A toy robot's curved face window needs a frame with a metallic look. Sizes are in mm from the head's centre, x sideways and z up.

1. The head's skin is an ellipsoid with half axes 78 (x), 66 (front to back) and 71 (z).
2. Seen from the front, the frame fills the line x = 64.75 cos a, z = 29.35 + 33.65 sin a + (5.5 sin a - 8) cos² a.
3. It lies on a step 1.7 below the skin and 3.8 wide, but only 3.1 wide over a length of 9 at the middle of the bottom. The window pane, level with that step, starts 4.1 inside the line. Cover at least 2.5 of its edge, but nothing beyond 8 from the line.
4. The ABS shell has eight slots running straight back, 6.8 x 1.3 at their inner ends, 2 inside the line at a = 26, 64, 116, 154, 205, 250, 290 and 335 degrees. They end 7 behind the step.
5. A child may pull it forward with 90 N at any point.
6. 100,000 a year.

The pull decides the fastening. Hooks can spring back out, so eight straight tabs pass through the slots and are melted into heads inside. The tabs are all parallel, so the frame goes on in one push and leaves its mould in a straight pull. ABS moulds, stakes and takes silver paint; the tabs are masked so that they melt clean.

Each tab is 6.5 x 1.1 mm at its end. If one carried all 90 N in a straight pull it would see 90 / 7.15 = 13 MPa. Pulled at the crest, the frame tips on its outer edge, and the lever of 5.3 to 1.9 mm makes that 35 MPa, only just below ABS's 40 or so. It is moulded about 2.4 mm too long, and that length becomes a head of 7.8 x 2.4 x 0.9 mm, which overlaps the slot by 0.5 mm all round.

The band ends 7.2 mm inside the line, so it hides 3.1 mm of the pane. Its outer edge stands only 0.15 mm above the skin, which leaves little for a fingernail. From there it swells to a crest 0.9 mm proud. The back stays 0.1 mm clear of step and pane.

Held by the tabs alone, the band would be too weak between them. The two lowest leave 38 mm free, and 90 N in the middle would bend it with at least 90 x 38 / 8 = 428 Nmm. The band is 7.1 mm wide and on average 2.1 mm thick, so it would see 428 / 5.2 = 82 MPa, twice what ABS bears. So the frame is also glued: a two-part acrylic adhesive fills the 0.1 mm gap over the step all round, and the back is masked from paint there. The staked tabs hold the frame while it sets. The bond is 3.7 mm wide, but only 3.0 mm at the middle of the bottom. Pulled at the crest there, 10 mm of it sees 90 x 5.3 / (30 x 1.5) = 11 MPa, which such an adhesive bears on ABS.

The part in build123d (millimetres):

```python
"""Bezel."""

import math
from functools import cache
from build123d import *

HEAD, HEAD_Z = (78, 66, 71), 131  # half width, half depth, half height; height of the head's centre, the origin here, above the table
PLAY = 0.1
RIB_DRAFT = 0.6
BEZEL_W, BEZEL_LOW, BEZEL_HIGH, BEZEL_SAG, BEZEL_FULL, BEZEL_BAND = 129.5, 126.7, 194, 8, 5.5, 7.2
VISOR_DEPTH = 1.7
TAB_ANGLES, TAB_INSET, TAB_W, TAB_T, TAB_L = (26, 64, 116, 154, 205, 250, 290, 335), 2, 6.6, 1.2, 7
STAKE_RIM = 0.6
STAKE_H = 0.9


def slope(degrees):
    return math.tan(math.radians(degrees))


@cache
def dome(depth):
    """The head's ellipsoid, that much below the skin."""
    ball = Solid.make_sphere(1).rotate(Axis.Z, 90)
    a, b, c = (radius - depth for radius in HEAD)
    return ball.transform_geometry(Matrix([[a, 0, 0, 0], [0, b, 0, 0], [0, 0, c, 0], [0, 0, 0, 1]]))


def face_point(angle, inset, depth):
    """A point at that angle round the bezel, that far in from its edge and that deep below the skin."""
    def way(degrees):
        cos, sin = math.cos(math.radians(degrees)), math.sin(math.radians(degrees))
        z = (BEZEL_HIGH + BEZEL_LOW + (BEZEL_HIGH - BEZEL_LOW) * sin) / 2 + (BEZEL_FULL * sin - BEZEL_SAG) * cos**2
        u, w = BEZEL_W / 2 * cos / HEAD[0], (z - HEAD_Z) / HEAD[2]
        return Vector(u, -math.sqrt(1 - u * u - w * w), w)

    out = way(angle)
    inward = out.cross(way(angle + 0.1) - way(angle - 0.1)).normalized()
    turn = inset / math.hypot(*(r * v for r, v in zip(HEAD, inward)))
    return Vector(*((r - depth) * v for r, v in zip(HEAD, out * math.cos(turn) + inward * math.sin(turn))))


@cache
def face_loop(inset, depth):
    points = [face_point(90 + 7.5 * k, inset, depth) for k in range(48)]
    return Wire(Edge.make_spline(points, periodic=True, parameters=list(range(49))))


def face_strips(profile):
    """A profile of (inset, depth) corners, swept round the bezel's line; a list among them is a rounded stretch."""
    stretches = [item if isinstance(item, list) else [item] for item in profile]
    strips = [(a[-1], b[0]) for a, b in zip(stretches, stretches[1:])] + [s for s in stretches if len(s) > 1]
    return [Shell.make_loft([face_loop(*p) for p in strip], ruled=len(strip) == 2).face() for strip in strips]


def face_ring(*profile):
    return Solid(Shell(face_strips([*profile, profile[0]]))).fix()


def tab_planes():
    """Where each of the bezel's tabs ends inside the shell: x across the tab, z back along it."""
    out = []
    for angle in TAB_ANGLES:
        root, ahead = (face_point(a, TAB_INSET, VISOR_DEPTH) for a in (angle, angle + 0.1))
        out.append(Plane(root + Vector(0, TAB_L, 0), x_dir=(ahead.X - root.X, 0, ahead.Z - root.Z), z_dir=(0, 1, 0)))
    return out


def block(plane, w, h, length, draft=RIB_DRAFT):
    """A block, w by h on the plane, that grows along the plane's normal."""
    grow = length * slope(draft)
    corner = Plane(plane.from_local_coords((-w / 2, h / 2, 0)), x_dir=plane.x_dir, z_dir=-plane.y_dir)
    return Solid.make_wedge(w, length, h, -grow, -grow, w + grow, h + grow, corner)


BEZEL_CREST = [(4.9, -0.9), (5.8, -0.9), (6.6, -0.4), (BEZEL_BAND, VISOR_DEPTH - PLAY)]
BEZEL_EDGE = (PLAY, -0.15)


def bezel_tabs(staked):  # as staked, or with the length that makes their heads
    head = (TAB_W + 2 * STAKE_RIM, TAB_T + 2 * STAKE_RIM)
    spare = STAKE_H * head[0] * head[1] / ((TAB_W - PLAY) * (TAB_T - PLAY))
    out = []
    for plane in tab_planes():
        tab = block(plane.offset(spare).reverse(), TAB_W - PLAY, TAB_T - PLAY, TAB_L + spare + 4, 0.5) & dome(0.5)
        out.append(tab.split(plane, Keep.BOTTOM).fuse(block(plane.offset(STAKE_H).reverse(), *head, STAKE_H, 0)) if staked else tab)
    return out


staked = True

with BuildPart() as bezel:
    add(face_ring(BEZEL_EDGE, BEZEL_CREST, (PLAY, VISOR_DEPTH - PLAY)))  # adhesive fills the play between its back and the step
    add(bezel_tabs(staked))

result = bezel.part
```
